Linemen hang a load-break tool on a double hook at the top of a fuse cutout. This bar carries the hook and also stops the fuse holder as it is slammed shut.

From the M10 bolt's axis ("up" is toward the fuse holder) and the mounting face ("in" is toward the insulator's middle):

- The mounting face is a steel tongue that ends 18 mm up, with 5.4 mm holes 12 mm above and below the bolt. The bolt's nut presses on the bar through a washer 23 across.
- The hook is of 7.94 mm steel rod. Its straight base, 21 long, lies crosswise, centred 50 in and 78 up.
- The closed holder's ferrule is 38 across; its underside is 94.7 up at 58.5 in. It must stop after 2 to 4 mm more.
- The tool pulls with 200 N toward the insulator's middle, 126 mm up.
- Exposed to weather for 30 years.

One bent strip can do both jobs if it passes over the hook's base and runs on to meet the ferrule. It stands against the tongue, leans in from 33 mm above the bolt, then flattens to a 25° rise over the rod. Its end goes 13.5 mm past the rod's middle and leaves the ferrule 3 mm.

The tool pulls the bar away from the tongue, so its moment is greatest at the washer's edge: 200 x 114.5 = 22.9 N·m. A 32 x 4.76 section has 121 mm³, so about 190 MPa, just over half the yield of S355.

The last 21 mm narrows to 20 wide, so that it lies within the straight base of the hook, where both sides of the rod can be welded. Two half-sheared pegs, 5 across, enter the tongue's holes and keep the bar from turning. It is pierced and bent on a press, and galvanised after welding, so that the weld is covered too.

The part in build123d (millimetres):

```python
"""Hook bar. The origin is on the bolt's axis, midway through the strip's thickness: the mounting face is at x = 2.38, in is -X and up is +Z.
BOLT_Z, INSERT_X and HOOK_AT are measured from the insulator's middle."""

from math import atan2, cos, degrees, dist, radians, sin
from build123d import *

STRIP_CORNER = 3
BOLT_HOLE, BOLT_Z = 11, 74  # ISO 273 clearance for M10
PEG_PITCH, PEG_H = 24, 1  # half-sheared pegs astride the upper main bolt
TONGUE_PEG = 5
STANDING = (Align.CENTER, Align.CENTER, Align.MIN)
ALONG_X = Rot(0, 90, 0)
INSERT_X = 135


def run(start, *legs):
    """Corners of a path: each leg is a length and a heading."""
    points = [start]
    for length, heading in legs:
        points.append((points[-1][0] + length * cos(radians(heading)), points[-1][1] + length * sin(radians(heading))))
    return points


LAP = 18
HOOK_AT = (85, 152)
HOOK_D = 7.938
BAR_T, BAR_W, BAR_BEND, BAR_KNEE, BAR_RISE, BAR_LEAD = 4.76, 32, 8, 33, 25, 19
BAR_OVER = 13.5  # past the middle of the hook's rod: the bar's end stops the holder 3 mm beyond its closed place
BAR_END = [(29, BAR_W / 2, 0), (27, BAR_W / 2, 3), (21, 10, 3), (0, 10, 3)]  # narrowed to lie in the hook
BAR_X = INSERT_X - BAR_T / 2
BAR_WELD = run((HOOK_AT[0] - BAR_X, HOOK_AT[1] - BOLT_Z), ((HOOK_D + BAR_T) / 2, 90 - BAR_RISE))[1]
BAR_PATH = [(0, -LAP), (0, BAR_KNEE), *run(BAR_WELD, (BAR_LEAD, -BAR_RISE), (BAR_LEAD + BAR_OVER, 180 - BAR_RISE))[1:]]


def rounded(corners):
    """A face through corners (x, y, radius)."""
    with BuildSketch(mode=Mode.PRIVATE) as face:
        with BuildLine():
            Polyline([c[:2] for c in corners], close=True)
        make_face()
        for x, y, radius in corners:
            if radius:
                fillet(face.vertices().sort_by_distance((x, y, 0))[0], radius)
    return face.sketch


def mirrored(side):
    """A face through corners (x, y, radius) and their images across X."""
    return rounded([*side, *[(x, -y, r) for x, y, r in reversed(side) if y]])


def strip(path, thickness, width, radius, start=None, end=None):
    """Strip bent along a middle line in XZ. start and end shape its ends: corners (back from the end, y, radius), from the edge inward."""
    with BuildPart(mode=Mode.PRIVATE) as bent:
        with BuildLine(Plane.XZ) as middle:
            FilletPolyline(path, radius=radius + thickness / 2)
        with BuildSketch(Plane.XY.offset(path[0][1])), Locations((path[0][0], 0)):
            Rectangle(thickness, width)
        sweep(path=middle.wire())
        for place, side in ((on_leg(path, 0, 0), start), (on_leg(path, len(path) - 2, dist(*path[-2:])), end)):
            fillet(bent.faces().sort_by_distance(place.position)[0].edges().sort_by(SortBy.LENGTH)[:2], STRIP_CORNER)
            if side:
                with BuildSketch(place):
                    add(mirrored([(-1, side[0][1] + 1, 0), (side[0][0], side[0][1] + 1, 0), *side]))
                extrude(amount=thickness, both=True, mode=Mode.SUBTRACT)
    return bent.part


def on_leg(path, leg, along):
    """A place on a leg of a path, z square to the strip and upward."""
    (x0, z0), (x1, z1) = path[leg:leg + 2]
    heading = degrees(atan2(z1 - z0, x1 - x0))
    x, z = run((x0, z0), (along, heading))[1]
    return Pos(x, 0, z) * Rot(0, (90 - heading) % 180 - 90, 0)


def pegged(sheet, face, thickness, d):
    """Half-shears two pegs, from pits in that face."""
    with BuildPart() as sheared:
        add(sheet)
        for lift, mode in ((thickness, Mode.ADD), (0, Mode.SUBTRACT)):
            with Locations(face * Pos(0, 0, lift)), GridLocations(PEG_PITCH, 0, 2, 1):
                Cylinder(d / 2, PEG_H, align=STANDING, mode=mode)
    return sheared.part


with BuildPart() as bar:
    add(pegged(strip(BAR_PATH, BAR_T, BAR_W, BAR_BEND, end=BAR_END), Pos(-BAR_T / 2, 0, 0) * ALONG_X, BAR_T, TONGUE_PEG))
    with Locations(ALONG_X):
        Hole(BOLT_HOLE / 2)

result = bar.part
```
